This part closes the left end of a slotted air cylinder, feeds it, and bolts the unit to the machine. x runs outward from the body's end face, y from the bore axis toward the port side, z up from the base.

- Bore 20 mm at z = 18; body threads M4 at (y, z) = (±10.2, 28.5) and (0, 4.7).
- Air passages of 4 mm at y = ±13.5, z = 10. Join this chamber to the +y one. A second set of ports serves the -y one.
- M5 ports for both, on the end and on the +y side; the side ones take fittings 12 mm across flats.
- Mounting at x = 20.5, y = ±18: M4 from above, M6 from below.
- A seal belt leaves the bore's top, and an 8.4 mm dust band lies at z = 31.2. Both are clamped here.
- It holds a 5 mm cushion plug and an M4 x 0.5 needle.
- 8 bar; 16 N m of twist about the stroke.
- 3,000 a year.

Most of this part is drilling, so it is machined from a slice of solid 6061-T6 profile; at 3,000 a year that saves a casting die. The block is 25 mm long and 45 wide, and a pad 1 mm higher gives the band's set screws more thread.

A 19.9 mm spigot, 9.5 long, centres it in the bore. Its O-ring groove has a 17.8 mm root, and the ring also presses the belt shut. Three M4 screws resist the twist by friction.

This chamber's passage lies on the port side. The other is reached by a gallery drilled across at z = 10 and shut by a 4 mm ball. Three risers drilled from below are shut by 3 mm balls in seats 0.03 mm under size. The side ports stand 14 mm apart, so two fittings go in together. A slot 9.4 mm wide runs through the top for belt, clamp and band.

CAD program (build123d, mm):

```python
"""Left head cover. x = 0 is the face on the body. It is drawn with x outward and mirrored last, so the finished part lies toward -x."""

import math
from build123d import *

BORE = 20
BORE_Z = 18
HALF_W = 22.5  # half the cover's width
PASSAGE_Y = 13.5
PASSAGE_Z = 10
LOW_SCREW_Z = 4.7
HEAD_SCREWS = [(-10.2, 28.5), (10.2, 28.5), (0, LOW_SCREW_Z)]
M4_CLEAR = 4.5
M4_SINK_D = 7.4
M4_SINK = 4.4
HEAD_L, HEAD_H = 25, 33.5
PAD_W, PAD_H = 19, 1
PAD_GROOVE_Y, PAD_GROOVE = 12, 0.5  # outer edge and depth of the groove along each side of the pad
SPIGOT_D, SPIGOT_L = 19.9, 9.5
SPIGOT_RECESS_D, SPIGOT_RECESS = 16, 0.5  # lets air onto the piston at the end of its stroke
GASKET_X, GASKET_ROOT, GASKET_GROOVE = -6, 17.8, 2
MOUNT_X, MOUNT_Y, MOUNT_SINK, MOUNT_THREAD = 20.5, 18, 4.5, 12  # M4 from above or M6 from below; with the other cover's holes they stand on 391 x 36
CLAMP_SLOT_W, CLAMP_SLOT_Z, CLAMP_FLOOR_R = 9.4, (26.8, 31.8), BORE / 2 + 0.1
BAND_MOUTH_W, BAND_MOUTH_H, BAND_MOUTH_Z, BAND_MOUTH = 10, 2.5, 31.4, 3  # the mouth that the band enters by, and its depth
SET_SCREWS = [(10, -3), (10, 3), (20, 0)]
OWN_PORT, OTHER_PORT = (0, 15), (12.5, 20)  # y, z of the M5 x 0.8 ports in the end face
OWN_SIDE, OTHER_SIDE = (5.2, 14.5), (14.2, 25.3)  # x, z of the M5 x 0.8 ports in the +y side: 14 apart, for fittings of 12 across flats
PORT_THREAD = 6.2
GALLERY_D, SIDE_GALLERY_D, RISER_D = 3, 3.8, 2.8
BALL_D = 3
BALL_SEAT_L = 4
BALL_PRESS = 0.03
CROSS_BALL_D = 4
CROSS_SEAT_L = 5
NEEDLE_Z, NEEDLE_RISER_Y, BYPASS_Y, BYPASS_D = 23.2, 8, 3.8, 2.2
NEEDLE_BORE, NEEDLE_BORE_L, NEEDLE_THREAD_L, NEEDLE_ROOM_L, NEEDLE_PITCH = 7, 7.8, 13.7, 16, 0.5  # the tap's lead lies beyond the seated needle's thread
RING_SEAT_D, RING_SEAT = 7.2, 0.75
BOSS_SEAT_D = 5
BOSS_TAIL_L = 8
NEEDLE_TAP_DRILL = 3.5
RETAINER_BORE, RETAINER_BORE_L, RETAINER_SUNK, RETAINER_GROOVE_D, RETAINER_GROOVE = 8, 2, 0.75, 8.4, 0.9  # for a circlip DIN 472 8 x 0.8
SIDES = (-1, 1)


def outline(points, plane=Plane.XY, radius=0):
    """A closed sketch through (u, v) or (u, v, corner radius)."""
    with BuildSketch() as sketch:
        with BuildLine():
            Polyline([p[:2] for p in points], close=True)
        make_face()
        for u, v, r in [(*p, radius)[:3] for p in points]:
            if r:
                fillet(sketch.vertices().sort_by_distance((u, v, 0))[0], r)
    face = sketch.face()
    return plane * (face if face.normal_at().Z > 0 else -face)


def both_sides(half):
    """The points of a half outline, followed by their mirror images."""
    return half + [(-p[0], *p[1:]) for p in reversed(half) if p[0]]


def hole(at, along, d, depth, **more):
    """A drilled hole; more: tap, tap_depth, pitch, countersink."""
    return dict(at=at, along=along, d=d, depth=depth, **more)


def drill(holes):
    """Cuts holes, with their drill points, threads and countersinks, from the part that is being built."""
    for h in holes:
        r, mouth = h["d"] / 2, h.get("tap", h["d"]) / 2
        sink = h.get("countersink", 0) / 2
        points = [(0, 0), (sink, 0), (mouth, sink - mouth)] if sink else [(0, 0), (mouth, 0)]
        if "tap" in h:
            points += [(mouth, h["tap_depth"]), (r, h["tap_depth"])]
        points += [(r, h["depth"]), (0, h["depth"] + r / math.tan(math.radians(h.get("angle", 140) / 2)))]
        across = Plane(h["at"], z_dir=h["along"])
        revolve(outline(points, Plane(h["at"], across.x_dir, -across.y_dir)), Axis(h["at"], h["along"]), mode=Mode.SUBTRACT)


def clamp_slot():
    """The way for belt, clamp and band through a head cover; its arched floor continues the spigot."""
    with BuildSketch() as slot:
        with Locations((0, CLAMP_SLOT_Z[0])):
            RectangleRounded(CLAMP_SLOT_W, CLAMP_SLOT_Z[1] - CLAMP_SLOT_Z[0], 0.2, align=(Align.CENTER, Align.MIN))
        with Locations((0, BORE_Z)):
            Circle(CLAMP_FLOOR_R, mode=Mode.SUBTRACT)
    return Plane.YZ * slot.face()


def head_section():
    floor = HEAD_H - PAD_GROOVE
    half = [(HALF_W, 0, 0.5), (HALF_W, HEAD_H, 0.5), (PAD_GROOVE_Y, HEAD_H, 0.3), (PAD_GROOVE_Y - 0.3, floor, 0.3), (PAD_W / 2 + 0.3, floor, 0.3), (PAD_W / 2, HEAD_H + PAD_H, 0.4)]
    return outline(both_sides(half), Plane.YZ)


def head_holes(end):
    """The drillings of the right (1) or left (-1) head cover by name, as they lie before the left one is mirrored.
    Each cover joins its own chamber to one passage of the body, and its second pair of ports to the other passage."""
    own_y, other_y = -end * PASSAGE_Y, end * PASSAGE_Y
    (own_x, own_z), (other_x, other_z) = OWN_SIDE, OTHER_SIDE
    inward, outward, across, up, down = (-1, 0, 0), (1, 0, 0), (0, -1, 0), (0, 0, 1), (0, 0, -1)
    port = dict(d=4.2, depth=PORT_THREAD + 1.6, tap=5, tap_depth=PORT_THREAD, countersink=5.5)
    needle = (own_x, HALF_W, NEEDLE_Z)
    risers = [(own_x, own_y, own_z), (other_x, PASSAGE_Y, other_z - 0.5), (own_x, NEEDLE_RISER_Y, NEEDLE_Z)]
    crossings = [(other_x, HALF_W, PASSAGE_Z)] if other_y < 0 else []
    return {
        "screw holes": [hole((HEAD_L, y, z), inward, M4_CLEAR, HEAD_L + 0.3) for y, z in HEAD_SCREWS],
        "screw counterbores": [hole((HEAD_L, y, z), inward, M4_SINK_D, M4_SINK, angle=180) for y, z in HEAD_SCREWS],
        "end ports": [hole((HEAD_L, y, z), inward, **port) for y, z in (OWN_PORT, OTHER_PORT)],
        "end galleries": [hole((HEAD_L, *at), inward, GALLERY_D, HEAD_L - x + 1) for at, x in ((OWN_PORT, own_x), (OTHER_PORT, other_x))],
        "mounting counterbores": [hole((MOUNT_X, side * MOUNT_Y, HEAD_H), down, M4_SINK_D, MOUNT_SINK, angle=180) for side in SIDES],
        "mounting holes": [hole((MOUNT_X, side * MOUNT_Y, HEAD_H), down, M4_CLEAR, HEAD_H - MOUNT_THREAD) for side in SIDES],
        "set screws": [hole((x, y, HEAD_H + PAD_H), down, 2.5, 4.8, tap=3, tap_depth=3.9) for x, y in SET_SCREWS],
        # From the +y side, the base and the body's side
        "side ports": [hole((own_x, HALF_W, own_z), across, **port), hole((other_x, HALF_W, other_z), across, **port | {"depth": HALF_W - PASSAGE_Y})],
        "side galleries": [hole((own_x, HALF_W, own_z), across, SIDE_GALLERY_D, HALF_W - min(own_y, 0) + 0.5, angle=118),
                           *(hole(at, across, SIDE_GALLERY_D, HALF_W - other_y + 0.5, angle=118) for at in crossings)],
        "cross ball seat": [hole(at, across, CROSS_BALL_D - BALL_PRESS, CROSS_SEAT_L, angle=180, countersink=CROSS_BALL_D + 0.5) for at in crossings],
        "circlip bore": [hole(needle, across, RETAINER_BORE, RETAINER_BORE_L, angle=180)],
        "circlip groove": [hole((own_x, HALF_W - RETAINER_SUNK, NEEDLE_Z), across, RETAINER_GROOVE_D, RETAINER_GROOVE, angle=180)],
        "needle bore": [hole((own_x, HALF_W - RETAINER_BORE_L, NEEDLE_Z), across, NEEDLE_BORE, NEEDLE_BORE_L - RETAINER_BORE_L, angle=180, countersink=NEEDLE_BORE + 0.6)],
        "needle thread": [hole(needle, across, NEEDLE_TAP_DRILL, NEEDLE_ROOM_L, tap=4, tap_depth=NEEDLE_THREAD_L, pitch=NEEDLE_PITCH)],
        "needle seat": [hole(needle, across, BYPASS_D, HALF_W - BYPASS_Y + 0.5)],
        "mounting threads": [hole((MOUNT_X, side * MOUNT_Y, 0), up, 5, MOUNT_THREAD + 2.5, tap=6, tap_depth=MOUNT_THREAD, countersink=6.4) for side in SIDES],
        "risers": [hole((x, y, 0), up, RISER_D, z + 0.5) for x, y, z in risers],
        "ball seats": [hole((x, y, 0), up, BALL_D - BALL_PRESS, BALL_SEAT_L, angle=180, countersink=3.5) for x, y, _ in risers],
        "ring seats": [hole((0, side * PASSAGE_Y, PASSAGE_Z), outward, RING_SEAT_D, RING_SEAT, angle=180) for side in SIDES],
        "links": [hole((0, y, PASSAGE_Z), outward, GALLERY_D, x + 0.5) for y, x in ((own_y, own_x), (other_y, other_x))],
        "bypass": [hole((SPIGOT_RECESS - SPIGOT_L, BYPASS_Y, NEEDLE_Z), outward, BYPASS_D, SPIGOT_L + own_x)],
        "air way": [hole((-SPIGOT_L, 0, BORE_Z), outward, BOSS_SEAT_D - 0.2, SPIGOT_L + own_x + 2)],
        "boss seat": [hole((SPIGOT_RECESS - SPIGOT_L, 0, BORE_Z), outward, BOSS_SEAT_D, BOSS_TAIL_L + 1, angle=180, countersink=BOSS_SEAT_D + 0.6)],
    }


end = -1

r, root, half = SPIGOT_D / 2, GASKET_ROOT / 2, GASKET_GROOVE / 2
spigot = [(0, 0), (0, r), (GASKET_X + half, r), (GASKET_X + half, root), (GASKET_X - half, root), (GASKET_X - half, r), (1 - SPIGOT_L, r),
          (-SPIGOT_L, r - 0.5), (-SPIGOT_L, SPIGOT_RECESS_D / 2), (SPIGOT_RECESS - SPIGOT_L, SPIGOT_RECESS_D / 2), (SPIGOT_RECESS - SPIGOT_L, 0)]
with BuildPart() as cover:
    extrude(head_section(), HEAD_L)
    extrude(clamp_slot(), HEAD_L, dir=(1, 0, 0), mode=Mode.SUBTRACT)
    with BuildSketch(Plane.YZ):
        with Locations((0, BAND_MOUTH_Z)):
            SlotOverall(BAND_MOUTH_W, BAND_MOUTH_H)
    extrude(amount=BAND_MOUTH, mode=Mode.SUBTRACT)
    revolve(outline(spigot, Plane.XY.offset(BORE_Z)), Axis((0, 0, BORE_Z), (1, 0, 0)))
    with Locations((HEAD_L, 0, 0)):  # the low counterbore opens to the base
        Box(M4_SINK, M4_SINK_D, LOW_SCREW_Z, align=(Align.MAX, Align.CENTER, Align.MIN), mode=Mode.SUBTRACT)
    for holes in head_holes(end).values():
        drill(holes)
    if end < 0:
        mirror(about=Plane.YZ, mode=Mode.REPLACE)

result = cover.part
```
